A robot's first joint is hollow, and its cable bundle, 62 mm across, must pass through without touching anything that turns. The fixed base has a 75 mm bore, 46 mm long, for whatever guides the cables. Take the bore's lower face as datum. Above the base, gears turn round the same axis with an 80 mm opening. From 242 to 252 mm up, a rotary seal for a 75 mm shaft, carried by the turning side, must keep the joint's grease in. The cables leave above 260 mm, and a rubber edge guard is pushed over each end. The joint turns at up to 71 degrees a second. The guide must not creep upward or turn with the seal. One per robot, 12 a year.

The sizes leave little choice: 62 mm of cable inside, a 75 mm seal outside. A steel tube with a 65 mm bore and 5 mm walls fits both, and clears the gears by 2.5 mm all round.

It is turned from S235 tube, and the bore stays as drawn because only cables lie in it. The seal's lip rubs at π x 75 x 71 / 360 = 46 mm/s. That is slow, but the fine spiral that turning leaves could still carry grease under the lip. So after turning, the seal's track, from 240 to 254 mm up, is polished to Ra 0.2 to 0.8 µm with no feed along the pipe.

The lowest part is 0.09 mm over 75 mm, for a press fit in the base that resists the seal's drag. Above it the tube is 75 mm, so only the last 48 mm have to be pressed in. A collar of 80 mm, 6 mm high, stops against the base's underside and keeps the pipe from moving up. The pipe ends 264 mm above that face. Both ends are chamfered by 1 mm, which is enough for the edge guards. It is too little for the seal: the lip for a 75 mm shaft needs a slope that starts at about 70.5 mm, and this one starts at 73 mm. A longer slope would take away the upper edge guard's grip, so the pipe's upper end goes through the seal under a thin, smooth tapered sleeve, which is then drawn off upward. The sleeve sits on the pipe's end and widens from 70 to 76 mm over a length of 12 mm, so the lip meets no edge, and it passes the gears with 2 mm to spare all round. It is a fitting tool, made once for all the robots.

CAD program (build123d, mm):

```python
"""Cable pipe. It stands along z, and the lower face of the base's bore is at z = 140."""

from build123d import *

LARGE_PRESS = 0.09


def outline(corners, radius=0):
    """A closed sketch; a corner is (x, y), or (x, y, its own radius)."""
    points = [c[:2] for c in corners]
    clockwise = sum(a[0] * b[1] - a[1] * b[0] for a, b in zip(points, points[1:] + points[:1])) < 0
    with BuildSketch() as sketch:
        Polygon(*points[:: -1 if clockwise else 1], align=None)
        for x, y, *own in corners:
            if r := own[0] if own else radius:
                fillet(sketch.vertices().sort_by_distance((x, y, 0))[0], r)
    return sketch.sketch


def turned(profile, plane=Plane.XY, mode=Mode.ADD):
    """Revolves a half section of (radius, z) about a plane's normal."""
    section = Plane(plane.origin, x_dir=plane.x_dir, z_dir=-plane.y_dir) * outline(profile)
    return revolve(section.faces(), Axis(plane.origin, plane.z_dir), mode=mode)


def stepped(outside, inside=(), lead=0.5):
    """The half section of a turned piece, from (diameter, from z, to z) steps with z rising; ends and mouths get a lead-in."""
    def side(steps, sign):
        points = []
        for k, (d, z0, z1) in enumerate(steps):
            low = lead if d and (k == 0 or sign * (d - steps[k - 1][0]) > 4 * lead and steps[k - 1][0]) else 0
            high = lead if d and (k == len(steps) - 1 or sign * (d - steps[k + 1][0]) > 4 * lead and steps[k + 1][0]) else 0
            points += [(d / 2 - sign * low, z0), (d / 2, z0 + low), (d / 2, z1 - high), (d / 2 - sign * high, z1)]
        return list(dict.fromkeys(points))
    return side(outside, 1) + side(inside or [(0, outside[0][1], outside[-1][2])], -1)[::-1]


BASE_SEAT = 180
HUB_UNDERSIDE = 140
PIPE_D, PIPE_BORE, PIPE_COLLAR, PIPE_SPAN = 75, 65, 80, (134, 404)
# The seal's track, from z = 380 to 394, is polished to Ra 0.2 to 0.8 µm without feed; the upper end goes through the seal under a tapered sleeve
PIPE = stepped([(PIPE_COLLAR, PIPE_SPAN[0], HUB_UNDERSIDE), (PIPE_D + LARGE_PRESS, HUB_UNDERSIDE, BASE_SEAT + 8), (PIPE_D, BASE_SEAT + 8, PIPE_SPAN[1])], [(PIPE_BORE, *PIPE_SPAN)], 1)

with BuildPart() as pipe:
    turned(PIPE)

result = pipe.part
```
